Three of these share the load in each wheel hub of a heavy vehicle. Each turns on its own pin, 108 mm from the hub's axis, between a sun gear of 18 teeth and an internal ring of 90, both of module 4 with a 20 degree pressure angle and straight teeth. At peak the sun brings 3.2 kN m, shared by the three. The gear turns at about 210 rpm on its pin, in either direction. It runs on a needle bearing of 100 mm outside diameter and 54 mm width, which is pressed into it. Thrust washers stand 80.4 mm apart on the pin. The hub holds gear oil and is rarely opened. 480 gears are needed a year.

To fit between 18 and 90 teeth, the planet needs (90 − 18) / 2 = 36. I use nearly all the width between the washers, 80 mm, with 0.2 mm of play at each side.

Each mesh carries 3.2 kN m / 36 mm / 3, about 30 kN. Against the small sun that presses the flanks with about 1,300 MPa. A tempered steel would pit, so the gear is 16MnCr5, turned, hobbed and case-hardened. At the roots the load is 30,000 / (80 × 4) = 94 MPa before the tooth's form factor, roughly 230 with it, and it reverses at every turn.

Under the teeth 17 mm of rim remain round the bearing, nearly twice a tooth's height, so the rim stays stiff. The bore is ground after hardening to 99.94 mm, which holds the needle bearing by a press fit. The flanks are left as hobbed and hardened; that costs some noise and even load sharing.

The part in build123d (millimetres):

```python
"""Planet gear."""

from math import acos, atan2, cos, hypot, pi, radians, sin, tan
from build123d import *

FLANK = 1497  # only for the function flank() below, which this gear does not use
MODULE = 4
PLANET = 36
BACKLASH = 0.2
GEAR_W = 80
NEEDLE_D = 100
NEEDLE_SEAT_D = NEEDLE_D - 0.06
CUT = Mode.SUBTRACT


class Teeth(BaseSketchObject):
    """Hobbed involute teeth of 20 degrees, with a gap on +x."""

    def __init__(self, module, count):
        pitch_r, round_r, angle = module * count / 2, module / 4, radians(20)
        deep = 1.25 * module - round_r
        corner = pi * module / 4 + BACKLASH / 2 - deep * tan(angle) - round_r / cos(angle)
        root = []
        for normal in (pi / 2, radians(36), angle):
            below = deep + round_r * sin(normal)
            aside = below / tan(normal)
            root.append((hypot(pitch_r - below, aside), (corner + round_r * cos(normal) - aside) / pitch_r + atan2(aside, pitch_r - below)))
        radii = [root[-1][0] + (pitch_r + module - root[-1][0]) * f for f in (0.15, 0.4, 0.7, 1)]
        flank = root + [(r, half_gap(module, count, r, BACKLASH)) for r in radii]
        edges = []
        for k in range(count):
            here, there = 2 * pi * k / count, 2 * pi * (k + 1) / count
            rise = [Vector(r * cos(here + a), r * sin(here + a)) for r, a in flank]
            fall = [Vector(r * cos(there - a), r * sin(there - a)) for r, a in flank[::-1]]
            edges += [Edge.make_three_point_arc(*rise[n : n + 3]) for n in (0, 2, 4)] + [Edge.make_line(rise[-1], fall[0])]
            edges += [Edge.make_three_point_arc(*fall[n : n + 3]) for n in (0, 2, 4)] + [Edge.make_line(fall[-1], rise[0].rotate(Axis.Z, 360 / count))]
        super().__init__(Face(Wire(edges)), 0, None, Mode.ADD)


def half_gap(module, count, radius, backlash):
    """Half the angle between two involute teeth at a radius."""
    pitch_r, angle = module * count / 2, radians(20)
    roll = acos(min(1, pitch_r * cos(angle) / radius))
    return (pi * module / 4 + backlash / 2) / pitch_r + tan(roll) - roll - tan(angle) + angle


def flank(*points):
    return [Vector(FLANK, -station, z) for station, z in points]


with BuildPart() as gear:
    with BuildSketch():
        Teeth(MODULE, PLANET)
        Circle(NEEDLE_SEAT_D / 2, mode=CUT)
    extrude(amount=GEAR_W)

result = gear.part
```
